A light bench stirrer needs a rigid motor mount that also adds at least 120 g low in its case; 20,000 are wanted a year, for damp lab air. With x from the centreline and y from the case's front, the motor stands on top at (0, 72.5) with an 8 mm spigot and three M3 screws from below on a 22 mm circle, the first toward the front; the mount lies on 3 mm pegs at (±29.5, 54) and is clamped by 2.9 mm case screws at (±38, 27) and (±38, 100.5). The case leaves 90 mm of width, depth from y 11 to 107.5 and at most 4 mm of height, but a potentiometer 9.5 mm wide dips through this level as far back as y 26, and a circuit board 61 mm wide stands on posts from y 89 to the rear.

Weight and stiffness in 4 mm of height call for steel. A 3 mm DC01 blank, 89 mm wide and 86.5 mm deep, fills most of the room: 6,260 mm² x 3 mm x 7.85 g/cm³ = 147 g.

Two bays shape the outline. The front one, 16 mm wide and open back to y 27, clears the potentiometer. The rear one, 63 mm wide from y 88, clears the board and its posts, and leaves a 13 mm arm each side for the rear case screws.

The plate is pierced and blanked from strip, tumbled, then zinc plated against damp air. All nine screw and peg holes are 3.4 mm, so they share one punch size, larger than the sheet is thick. An 8.2 mm hole centres the motor's spigot. Corners are rounded to 2 mm, which spares the die and the assembler's fingers.

CAD program (build123d, mm):

```python
"""Motor plate."""

from math import cos, radians, sin
from build123d import *

PLAY = 0.2
PLATFORM_Y = 72.5
RIB_X, RIB_YS = 29.5, (40, 54, 85)
CASE_X, CASE_YS = 38, (27, 100.5)
CASE_SCREWS = [(x, y) for y in CASE_YS for x in (-CASE_X, CASE_X)]
CLEAR_D = 3.4
PLATE_T = 3
PLATE_MARGIN = 6.5
PLATE_R = 2
PLATE_W = 2 * (CASE_X + PLATE_MARGIN)
PLATE_FRONT, PLATE_REAR = CASE_YS[0] - PLATE_MARGIN, CASE_YS[1] + PLATE_MARGIN
POT_BAY_W, POT_BAY_Y = 16, 27
BOARD_BAY_W, BOARD_BAY_Y = 2 * (CASE_X - PLATE_MARGIN), 88
PEGS = [(-RIB_X, RIB_YS[1]), (RIB_X, RIB_YS[1])]
SPIGOT_D = 8
MOTOR_PCD = 22
MOTOR_HOLES = [(MOTOR_PCD / 2 * sin(radians(a)), -MOTOR_PCD / 2 * cos(radians(a))) for a in (0, 120, 240)]
MOTOR_SCREWS = [(x, PLATFORM_Y + y) for x, y in MOTOR_HOLES]


def plate_corners():
    right = [(POT_BAY_W / 2, POT_BAY_Y), (POT_BAY_W / 2, PLATE_FRONT), (PLATE_W / 2, PLATE_FRONT),
             (PLATE_W / 2, PLATE_REAR), (BOARD_BAY_W / 2, PLATE_REAR), (BOARD_BAY_W / 2, BOARD_BAY_Y)]
    return right + [(-x, y) for x, y in reversed(right)]


with BuildPart() as plate:
    with BuildSketch() as blank:
        Polygon(*plate_corners(), align=None)
        fillet(blank.vertices(), PLATE_R)
    extrude(amount=PLATE_T)
    with Locations(CASE_SCREWS + MOTOR_SCREWS + PEGS):
        Hole(CLEAR_D / 2)
    with Locations((0, PLATFORM_Y)):
        Hole((SPIGOT_D + PLAY) / 2)

result = plate.part
```
